This piece closes the front of a dry electronics housing at 1,000 m depth, where the sea presses with 10 MPa. The housing is an aluminium tube of 180 mm outside and 160 mm inside diameter, with four M5 threads on a 170 mm circle in its end. From 26 mm inside the end, the bore narrows to 158 mm. Sixteen cable connectors and a depth sensor screw in from outside, all with 7/16-20 threads; a connector's locking sleeve is 22 mm across and must be turned by hand. Inside, a tray hangs on two M5 screws, 60 mm apart and 22 mm off the axis, and an earth lug and a leak probe need an M4 screw each. The cap at the tube's other end has a vent valve that opens at 1 bar. Six a year.

I turn the head from 6061-T6, the tube's own metal, so the joint forms no galvanic pair. It is hard anodised, except for a bare spot at the earth screw.

A 15 mm flange bears on the tube's end and a 24 mm spigot enters the bore. Together they are 39 mm thick. As an unpierced disc over 160 mm, that sees 1.24 x 10 x 80² / 39² = 52 MPa, which leaves room for the weakening by the ports.

The connectors stand on a 132 mm circle. Their pitch is 25.8 mm, so there are 3.8 mm between sleeves and 14.6 mm of metal between threads. The depth sensor sits inside the circle, 40 mm off the axis.

Two grooves in the spigot take 3 mm O-rings, squeezed to 2.5 mm. The second is a reserve for the first. Sea pressure holds the head on, so the M5 screws matter only on deck and after a leak at depth, when the housing comes up with pressure inside. The vent valve lets that out at 1 bar, which pushes with 0.1 x 3.14 x 80² = 2.0 kN, or 0.5 kN a screw, so four are enough.

The inner threads are blind, so they open no path for water.

The model, in FreeCAD:

```python
"""Pod head. z = 0 is the tube's end and +z faces the sea; in the housing, which lies level, +x is upward."""

from math import cos, radians, sin

import FreeCAD as App
import Part
from FreeCAD import Vector

UP = Vector(0, 0, 1)
DOWN = Vector(0, 0, -1)
SIDES = (-1, 1)  # either side of the axis
PITCH = {3: 0.5, 4: 0.7, 5: 0.8, 6: 1, 8: 1.25, 10: 1.5, 12: 1.75, 16: 2}  # ISO metric coarse
CLEAR = {3: 3.4, 4: 4.5, 5: 5.5, 6: 6.6, 8: 9, 10: 11, 12: 13.5, 20: 20.5}
RUN = 0.05  # comes off a shaft that runs or slides in its hole
LEAD = 0.5  # lead-in chamfer


def drilled(at, along, d, depth):
    return [Part.makeCylinder(d / 2, depth, Vector(*at), along)]


def tapped(at, along, d, depth, pitch=0):
    """A blind thread has three pitches of core hole below it."""
    pitch = pitch or PITCH[d]
    return drilled(at, along, d, depth) + drilled(at, along, round(d - pitch, 1), depth + 3 * pitch)


def polar(radius, angle):
    return radius * cos(radians(angle)), radius * sin(radians(angle))


def circle_of(pcd, count, start=0):
    return [polar(pcd / 2, start + 360 * k / count) for k in range(count)]


def groove(d, floor, z, width):
    """Four points of a profile: a groove about z in the diameter d."""
    return [(d, z - width / 2), (floor, z - width / 2), (floor, z + width / 2), (d, z + width / 2)]


CAN_D = 180
BIG_GROOVE_W, BIG_GROOVE_ROOM = 4, 5  # a 3 mm O-ring is squeezed to 2.5
PLUG_THREAD = (11.11, 1.27)
POD_ID = 160
POD_CAP_T = 15
POD_SPIGOT = 24
POD_SEAL_Z = (8, 17)
POD_BOLTS = circle_of(170, 4, 0)
POD_PLUGS = circle_of(132, 16, 146)
DEPTH_SENSOR_AT = (40, 0)
LEAK_PROBE_X = -70
TRAY_DROP = 14
TRAY_BOLT_Y = 30
TRAY_BOLT_Z = 36
EARTH_X = -34

holes = []
for x, y in POD_BOLTS:
    holes += drilled((x, y, POD_CAP_T), DOWN, CLEAR[5], POD_CAP_T)
for x, y in [*POD_PLUGS, DEPTH_SENSOR_AT]:
    holes += tapped((x, y, POD_CAP_T), DOWN, PLUG_THREAD[0], 15, PLUG_THREAD[1])
    holes += drilled((x, y, POD_CAP_T), DOWN, 8, POD_CAP_T + POD_SPIGOT)
for s in SIDES:
    holes += tapped((TRAY_BOLT_Z - TRAY_DROP, s * TRAY_BOLT_Y, -POD_SPIGOT), UP, 5, 12)
for x in (EARTH_X, LEAK_PROBE_X):
    holes += tapped((x, 0, -POD_SPIGOT), UP, 4, 12)


def half_section(outside):
    """The face of a solid turned piece. The list runs up z as (diameter, z)."""
    ring = outside + [(0, outside[-1][1]), (0, outside[0][1])] + outside[:1]
    return Part.Face(Part.makePolygon([Vector(d / 2, 0, z) for d, z in ring]))


def sealed_spigot(bore, start, end, seals):
    """A spigot from start up to end that takes 3 mm O-rings."""
    d = bore - 2 * RUN
    return [(d - 2, start), (d, start + 1), *[p for z in seals for p in groove(d, bore - BIG_GROOVE_ROOM, z, BIG_GROOVE_W)], (d, end - 1), (d - 2, end)]


POD_CAP = [*sealed_spigot(POD_ID, -POD_SPIGOT, 0, [-z for z in POD_SEAL_Z[::-1]])[:-2], (POD_ID - 2 * RUN, 0), (CAN_D, 0), (CAN_D, POD_CAP_T - LEAD), (CAN_D - 1, POD_CAP_T)]

piece = half_section(POD_CAP).revolve(Vector(0, 0, 0), UP, 360)
for hole in holes:
    piece = piece.cut(hole)

result = piece
Part.show(result)
```
